A robot arm's joint turns its next link through this part, which joins a 24 mm shaft to a tube that stands square to it. With the shaft's axis as datum, the tube begins 15 mm out, measures 16 ± 0.1 mm outside and has a 4.1 mm cross hole, square to the shaft, 14 mm from its end; the shaft offers a seat 22 mm long between a shoulder and a circlip, with the tube at the middle of that length, and opposite the tube a round-ended key, 6 mm wide and 18 mm long, that stands 1.5 mm proud. The joint gives 27 N m and at peak 38 N m, the link has to come off with hand tools, and eight pieces are wanted a year.

The tube varies by 0.2 mm in diameter, so a plain bore would be loose on some and tight on others. I bore the socket 16.1 mm, which admits the largest tube, and slit it 2 mm wide. An M4 screw 29 mm from the shaft's axis draws the slit shut. It also passes through the tube's cross hole, so the link can't pull out or twist if the grip slips.

The key presses hardest on the material. At 27 N m it pushes with 27 / 0.012 = 2,250 N on about 12 by 1.5 mm, or 125 MPa, and 176 MPa at peak. 7075-T6 bears that with a wide margin and keeps the arm light.

The body is a 40 mm ring, 22 mm thick to fill the seat, with a 26 mm wide arm that reaches 40 mm out. The socket stops 3 mm short of the shaft's bore. Opposite the arm, a tapped hole takes a set screw onto the key. It is milled, and the keyway broached.

The model, in CadQuery:

```python
"""Link hub."""

import cadquery as cq

HUB_SOCKET = 16.1
SLIT = 2
CROSS_HOLE = 4.1
HUB_BORE = 24
KEY_W = 6
HUB_T = 22
HUB_RING = 20
HUB_W = 26
LINK_HUB = (15, 40, 29)  # socket floor, mouth and cross screw, from the axis

HUB_KEY_TO = HUB_BORE / 2 + 1.8


def hub_outline(mouth):
    return (
        cq.Workplane("XY")
        .circle(HUB_RING)
        .extrude(HUB_T / 2, both=True)
        .union(cq.Workplane("XY").box(mouth, HUB_W, HUB_T, centered=(False, True, True)))
        .edges("|Z and (not >X)")
        .fillet(6)
        .edges("|Z and >X")
        .fillet(1)
    )


def make_hub(floor, mouth, screw):
    """Keyed to the hollow shaft, with a slit socket along +x: its screw clamps the next link's tube, and pins it."""
    key = (
        cq.Workplane("XY")
        .center(-HUB_KEY_TO / 2, 0)
        .rect(HUB_KEY_TO, KEY_W)
        .extrude(HUB_T / 2, both=True)
    )
    key_pin = cq.Workplane("YZ").circle(4 / 2).extrude(-(HUB_RING + 1))
    slit = (
        cq.Workplane("XY")
        .center(mouth, 0)
        .slot2D(2 * (mouth - floor) - SLIT, SLIT)
        .extrude(HUB_T / 2, both=True)
    )
    cross = cq.Workplane("XZ", origin=(screw, 0, 0))
    return (
        hub_outline(mouth)
        .faces(">Z")
        .workplane(origin=(0, 0, 0))
        .cskHole(HUB_BORE, HUB_BORE + 2 * 0.3, 90)
        .cut(key)
        .cut(key_pin)
        .faces(">X")
        .workplane(origin=(0, 0, 0))
        .cskHole(HUB_SOCKET, HUB_SOCKET + 2 * 0.5, 90, depth=mouth - floor)
        .cut(slit)
        .cut(cross.circle(CROSS_HOLE / 2).extrude(-HUB_W / 2))
        .cut(cross.circle(4 / 2).extrude(HUB_W / 2))
    )


result = make_hub(*LINK_HUB)
```
